Every spraying drone has six small sealed motors, four for its atomizers and two for its pumps. This piece closes the rear of the motor can, holds the rear bearing, and is what the motor hangs from. 120,000 a year.

Datum: the can's rim, z outward, on the shaft's axis.
- Can: bore 46 mm, outside 59 mm, two M3 threads on a 52 mm circle, at 90° and 270°.
- Bearing 608 (8 × 22 × 7 mm) from z −5 to +2. It must slide to take up heat growth. A wave washer, 0.8 mm high when fitted, presses on its outer ring.
- The shaft ends at z 2, the windings at z −8.
- Outside: two M4 screws at (12, 12) and (−12, −12) carry the motor. A cable bushing of 6 mm sits at (−12, 12).
- Load on the screws: 70 N. Wet with pesticide.

The bearing must run true to the can, so the seat, the spigot that enters the can and the face that lies on the can's rim are turned in one chucking. Apart from the holes, the rest is as cast, in A380. This face, not a 5 mm spigot with 0.04 mm of play, sets how square the bearing sits: the spigot alone would let it tilt by about half a degree, and a 608 bears a sixth of a degree at most. So the casting has 0.5 mm of stock there, turned off to z 0. The can's rim, still as cast, must be as square: the can's designer is asked for 0.5 mm of stock on it, turned off in one chucking with the can's bore and bearing seat.

The spigot is 45.96 mm in diameter and 5 mm long, and stops 3 mm short of the windings. The seat is 22.02 mm, a sliding fit, and reaches z 2.8: the bearing ends at 2 and the last 0.8 mm is for the wave washer. A recess in the middle goes to 3.2 mm, which clears the shaft by 1.2 mm and leaves 1.8 mm of closed wall against the spray.

Between seat and spigot the casting is hollowed to z −1.5. The M4 holes are there, so they have 6.5 mm of thread while the outer plate is only 5 mm thick. The lead's 6 mm hole opens into the same hollow, over the windings. Two 3.4 mm holes take the screws into the can.

The motor is sealed as it is put together, because both M4 threads run through to the room over the windings, and the parts alone close neither the joint at the rim nor the gaps between the three leads in their bushing. A thin bead of neutral-cure silicone goes round the root of the spigot, inside the two M3 screws, where the 0.4 mm chamfer in the can's mouth makes room for it. These screws are tightened while it is wet, so that metal still lies on metal. The M4 screws go in with thread sealant, fresh each time the motor has been off, and silicone fills the bushing round the leads.

CAD program (CadQuery, mm):

```python
"""End shield."""

import cadquery as cq

CLEAR = {3: 3.4, 4: 4.5, 5: 5.5, 6: 6.6, 8: 9}  # ISO 273 medium
WAVE_GAP = 0.8
CAN_D = 59
CAN_BORE = 46
CAN_PCD = 52
SMALL_BEARING = (8, 22, 7)
SLIDING_SEAT = 0.02
SHIELD_T, SHIELD_SPIGOT, SHIELD_SCREWS, SHIELD_LEAD = 5, 5, [(12, 12), (-12, -12)], (-12, 12)

# The turned spigot and bearing seat; z = 0 lies on the can.
r = CAN_BORE / 2 - 0.02
seat = (SMALL_BEARING[1] + SLIDING_SEAT) / 2
deep = SMALL_BEARING[2] + WAVE_GAP - SHIELD_SPIGOT

profile = [
    (0, SHIELD_T),
    (0, 3.2),
    (8.4, 3.2),
    (8.45, deep),
    (seat, deep),
    (seat, 0.4 - SHIELD_SPIGOT),
    (seat + 0.4, -SHIELD_SPIGOT),
    (SMALL_BEARING[1] / 2 + 2.5, -SHIELD_SPIGOT),
    (SMALL_BEARING[1] / 2 + 2.9, -1.5),
    (CAN_BORE / 2 - 2.4, -1.5),
    (CAN_BORE / 2 - 2, -SHIELD_SPIGOT),
    (r - 0.4, -SHIELD_SPIGOT),
    (r, 0.4 - SHIELD_SPIGOT),
    (r, 0),
    (CAN_D / 2, 0),  # The face on the can's rim
    (CAN_D / 2 - 0.2, SHIELD_T),
]

part = (
    cq.Workplane("XZ")
    .polyline(profile)
    .close()
    .revolve(360, (0, 0, 0), (0, 1, 0))
    .faces(">Z")
    .edges()
    .fillet(0.5)
)

# The M4 threads run through to the windings, so their screws go in with sealant.
result = (
    part.faces(">Z")
    .workplane(origin=(0, 0, SHIELD_T))
    .polarArray(CAN_PCD / 2, 90, 360, 2)
    .hole(CLEAR[3])
    .faces(">Z")
    .workplane(origin=(0, 0, SHIELD_T))
    .pushPoints(SHIELD_SCREWS)
    .hole(4)
    .faces(">Z")
    .workplane(origin=(0, 0, SHIELD_T))
    .pushPoints([SHIELD_LEAD])
    .hole(6)
)
```
